- Covers the wiring window in the side of a robot's elbow and carries a terminal block on its inner face.
- Datum: the elbow axis, x forward and z up, in mm.
- Window: x −114 to −84 from z −34 to 38, widening above to x −40 between z 76 and 88.
- M4 threads in the housing: (−123, 97), (−123, 28), (−123, −43), (−79, −46), (−78, 28), (−25, 96).
- Terminal block, 135 g with its plugs: two M4 threads at (−99, 4) and (−99, 42).
- Two leads pass out at (−99, −18) and (−96, 75). Each has a 20 mm plug that must go through.
- A motor cover takes up a radius of 66.5 about the axis. The flat face ends at x −132 and z 111.
- Moves with the arm; spatter outside.
- 1,200 a year.

One flat plate can serve as both cover and carrier, so the wiring comes out with it for service. I use 3 mm aluminium 5052-H32, as this plate rides on the arm and the terminal block weighs only 135 g.

The outline follows the window and its screws. It runs from x −130 to −72 in the lower part and out to −16 at the top. At −72 the front edge stays 5.5 mm clear of the motor cover, and the slanted edge above it 3 mm. At −130 and z 104 it stays on the flat face.

Both lead holes are 22 mm, so the 20 mm plugs pass and a slit grommet then closes round each lead. Eight 4.5 mm holes take the six housing screws and the two for the terminal block.

An outline with this many corners and holes suits the laser, and it needs no bends. The plate is tumbled and then painted.

CAD program (FreeCAD, mm):

```python
"""Rear plate, drawn flat from the elbow axis: x is forward, y is the brief's z (up), and z runs inward from the outer face."""

import math

import FreeCAD as App
import Part
from FreeCAD import Vector

M4_CLEAR = 4.5
M17_BODY = 20
SHEET = 3
REAR_PLATE = [(-130, 104, 8), (-130, -50, 8), (-72, -56, 6), (-72, 30, 30), (-16, 78, 6), (-16, 104, 6)]
REAR_PLATE_SCREWS = [(-123, 97), (-123, 28), (-123, -43), (-79, -46), (-78, 28), (-25, 96)]
TERMINAL_AT = (-99, 12)
TERMINAL_SCREWS = [(0, -8), (0, 30)]
GROMMET_HOLE = M17_BODY + 2
PLATE_GROMMETS = [(-99, -18), (-96, 75)]


def arc_at(before, corner, after):
    """Start, middle and end of the arc that rounds a corner (u, v, radius)."""
    p = Vector(corner[0], corner[1], 0)
    a = (Vector(before[0], before[1], 0) - p).normalize()
    b = (Vector(after[0], after[1], 0) - p).normalize()
    half = a.getAngle(b) / 2
    leg = corner[2] / math.tan(half)
    middle = (a + b).normalize() * (corner[2] * (1 / math.sin(half) - 1))
    return p + a * leg, p + middle, p + b * leg


def outline(corners):
    arcs = [arc_at(corners[k - 1], c, corners[(k + 1) % len(corners)]) for k, c in enumerate(corners)]
    edges = []
    for k, arc in enumerate(arcs):
        edges.append(Part.LineSegment(arcs[k - 1][2], arc[0]).toShape())
        edges.append(Part.Arc(*arc).toShape())
    return Part.Face(Part.Wire(edges))


def plate(shape, thickness, *holes):
    """A flat blank with groups of holes (diameter, points)."""
    blank = outline(shape).extrude(Vector(0, 0, thickness))
    drills = [Part.makeCylinder(d / 2, thickness + 2, Vector(x, y, -1)) for d, points in holes for x, y in points]
    return blank.cut(drills)


def shifted(points, by):
    return [(p[0] + by[0], p[1] + by[1]) for p in points]


cover = plate(REAR_PLATE, SHEET, (M4_CLEAR, REAR_PLATE_SCREWS + shifted(TERMINAL_SCREWS, TERMINAL_AT)), (GROMMET_HOLE, PLATE_GROMMETS))

result = cover
Part.show(result)
```
